Grippers bolt to a robot through this flange, which must follow ISO 9409-1-160: 200 mm across, a 100 mm centring bore, and M12 threads on a 160 mm circle with a 12 mm dowel in one place. Heights are from the tool's face. The reducer's output face lies 30 mm up and is 128 mm across, with a centring spigot of 49.95 mm, 6 mm long, and ten M10 threads on a 72 mm circle. The reducer's fixed case begins 36 mm up. A fixed 10 mm pin stands 108 mm from the axis, and opposite the flange's dowel when the axis is at zero. To set the axis to zero, a second 10 mm pin in the flange's side must come to lie on it. The drive turns the flange with up to 1,370 N m. It carries about 200 kg. 300 a year.

The standard fixes the lower face, and the reducer fixes the upper one. What I choose is how the two meet in 30 mm. The full 200 mm disc is 22 mm thick, and a neck of 128 mm makes up the rest.

The ten M10 screws go in from below and must not stand in the way of the tool's spigot. Their heads sit in a 92 mm recess that runs to 19 mm, which leaves 11 mm of steel under them. At about 48 kN each, which takes class 12.9, friction carries 10 × 48,000 × 0.12 × 0.036 = 2,070 N m, against a peak of 1,370.

Eleven M12 threads go right through the disc, and a reamed hole takes the dowel. The disc's edge passes the fixed pin with 3 mm to spare. A reamed 10 mm hole in its side holds the setting pin.

C45 gives strong threads for tools that are changed often. It is turned, drilled in a jig and blackened, which leaves the fits at size.

CAD program (CadQuery, mm):

```python
"""Tool flange."""

import math
import cadquery as cq

GAUGE_D = 10
CLEAR = {3: 3.4, 4: 4.5, 5: 5.5, 6: 6.6, 8: 9, 10: 11, 12: 13.5, 16: 17.5, 20: 22}
FLANGE_D, FLANGE_T, FLANGE_PCD, FLANGE_PILOT, FLANGE_HUB_PCD = 200, 30, 160, 100, 72  # ISO 9409-1-160-11-M12
TOOL_DOWEL_D = 12  # it stands in the twelfth place of that circle
TORQUE_PIN_R = 108
LEAD = 0.8


def drilled(d, depth, point=140):
    """A plain hole along +z, with the drill's point under its depth."""
    r = d / 2
    tip = depth + r / math.tan(math.radians(point / 2))
    return (
        cq.Workplane("XZ")
        .polyline([(0, 0), (r, 0), (r, depth), (0, tip)])
        .close()
        .revolve(360, (0, 0), (0, 1))
    )


# The half section, with a lead-in on every outer corner
outside = [
    (FLANGE_D / 2 - LEAD, 0),
    (FLANGE_D / 2, LEAD),
    (FLANGE_D / 2, 22 - LEAD),
    (FLANGE_D / 2 - LEAD, 22),
    (64, 22),
    (64, FLANGE_T - LEAD),
    (64 - LEAD, FLANGE_T),
]
inside = [
    (25 + LEAD, FLANGE_T),
    (25, FLANGE_T - LEAD),
    (25, 19 + LEAD),
    (25 + LEAD, 19),
    (46, 19),
    (46, 8 + LEAD),
    (46 + LEAD, 8),
    (FLANGE_PILOT / 2, 8),
    (FLANGE_PILOT / 2, LEAD),
    (FLANGE_PILOT / 2 + LEAD, 0),
]
flange = cq.Workplane("XZ").polyline(outside + inside).close().revolve(360, (0, 0), (0, 1))

carrier_screws = (
    cq.Workplane("XY")
    .polarArray(FLANGE_HUB_PCD / 2, 0, 360, 10)
    .circle(CLEAR[10] / 2)
    .extrude(FLANGE_T + 1)
)
dowel = drilled(TOOL_DOWEL_D, 13).translate((FLANGE_PCD / 2, 0, 0))
tool_screws = (
    cq.Workplane("XY")
    .polarArray(FLANGE_PCD / 2, 30, 300, 11)
    .circle(12 / 2)
    .extrude(26)
)

# with the axis at zero, a pin in it lies on the fixed pin
gauge_angle = 180 - math.degrees(math.asin(GAUGE_D / TORQUE_PIN_R))
gauge_pin = (
    drilled(GAUGE_D, 10, point=118)
    .rotate((0, 0, 0), (0, 1, 0), -90)
    .translate((FLANGE_D / 2, 0, 11))
    .rotate((0, 0, 0), (0, 0, 1), gauge_angle)
)

result = flange.cut(carrier_screws).cut(dowel).cut(tool_screws).cut(gauge_pin)
```
